Inside the end of a hollow vacuum bar sit two bought ejector cartridges, 14 in diameter and 110 long. Design what holds them and brings them air. Looking at the bar's end, y is sideways from the middle and z is down from its top. The space is ±42.5 wide, from z = 12.5 to 38, and at least 200 deep. A flat gasket and end cap close it. The cap has 10 mm exhaust holes at y = ±15, z = 23; compressed air at (0, 18); blow-off air at (38, 18), which must reach the chamber; and M4 threads at y = ±30, z = 17.5 and 32. Air at 6 bar must enter each cartridge at its inner end. It draws through windows in its middle and exhausts at the cap. O-rings, 12 x 1.5, sit 5 mm from both ends. Two per machine, 200 a year, no moulds.

Air arrives at the cap but has to enter the cartridges at the far end. That needs a duct along the part and a closed cross passage behind both bores, which a drill cannot make in one piece. Printed PA12 can have them inside.

Two sleeves, 20 in diameter and 121 long, flank a 5 mm duct. A flange, 84 by 24.7 and 8 thick, lies against the gasket with about 0.5 mm of play in the bar. At 6 bar each cartridge is pushed toward the cap with 98 N.

Printed bores are too rough for O-rings, so a seat at each end is reamed to 14.4. Between the seats the bore is relieved to 15.8, and the rings slide past the 50 mm suction window without being cut. The blow-off hole simply passes through the flange into the chamber.

The part in OpenSCAD (millimetres):

```openscad
// Ejector holder. Two sleeves with the air duct between them, on a flange that four screws draw against the end cap's gasket.
//
// x runs along the bar from the middle of its length: the flange's face lies at x = 142, and the sleeves reach back from it. y and z are those of the bar's end, with z down from its top.

$fn = 96;
eps = 0.01;

BAR_L = 284;
BAR_H = 44;
BAR_FLOOR = 6;
EJECTOR_D = 14;
EJECTOR_L = 110;
EJECTOR_Y = 15;
EJECTOR_Z = 23;
DUCT_D = 5;
SUPPLY = [0, 18];  // y and z of the two air ducts
BLOW_OFF = [38, 18];
SEAT_D = 14.4;  // the ejectors' reamed seats, and their holder's flange
HOLDER_T = 8;
HOLDER_SCREWS = [for (y = [-30, 30], z = [17.5, 32]) [y, z]];
CLEARANCE = 4.5;  // M4
POINT = 0.5 / tan(59);  // a drill's point, in diameters

EXHAUSTS = [[-EJECTOR_Y, EJECTOR_Z], [EJECTOR_Y, EJECTOR_Z]];

end = BAR_L / 2;
floor_z = BAR_H - BAR_FLOOR - 0.4;
length = EJECTOR_L + 11;

// Between the two seats the bore is relieved, so that the seals pass the window untouched
seat = SEAT_D / 2;
relief = EJECTOR_D / 2 + 0.9;
depth = EJECTOR_L + 0.5;

// Drawn in y and z, with its height along x
module from_end(x = end) {
    translate([x, 0, 0]) rotate([90, 0, 90]) children();
}

// Holes go down from z = 0.
module hole(d, depth) {
    translate([0, 0, -depth]) cylinder(d = d, h = depth + 1);
}

module drill(spots) {
    from_end()
        for (p = spots) translate(p) children();
}

module ejector_bore() {
    rotate_extrude()
        polygon([
            [0, eps], [relief, eps], [relief, 0],
            [seat, -2], [seat, -12],
            [relief, -15], [relief, 15 - EJECTOR_L],
            [seat, 12 - EJECTOR_L], [seat, -depth],
            [0, -depth - SEAT_D * POINT]
        ]);
}

module sleeves() {
    from_end(end - length)
        linear_extrude(length) {
            for (p = EXHAUSTS) translate(p) circle(EJECTOR_D / 2 + 3);
            translate([0, (SUPPLY[1] + EJECTOR_Z) / 2])
                square([2 * EJECTOR_Y, 15], center = true);
        }
}

module flange() {
    from_end(end - HOLDER_T)
        linear_extrude(HOLDER_T)
            offset(r = 1) offset(delta = -1)
                translate([-42, 12.9]) square([84, floor_z - 12.9]);
}

difference() {
    union() {
        sleeves();
        flange();
    }

    // Windows
    for (p = EXHAUSTS)
        translate([end - EJECTOR_L / 2 - 25, p[0] - 5, p[1] + 2])
            cube([50, 10, EJECTOR_D]);

    drill(EXHAUSTS) ejector_bore();
    drill(EXHAUSTS) hole(DUCT_D + 3, EJECTOR_L + 8);
    drill([SUPPLY, BLOW_OFF]) hole(DUCT_D, EJECTOR_L + 7);
    drill(HOLDER_SCREWS) hole(CLEARANCE, HOLDER_T + eps);

    // Cross duct from the supply to both ejectors
    translate([end - EJECTOR_L - 4, 0, (SUPPLY[1] + EJECTOR_Z) / 2])
        cube([DUCT_D, 2 * EJECTOR_Y, 7], center = true);
}
```
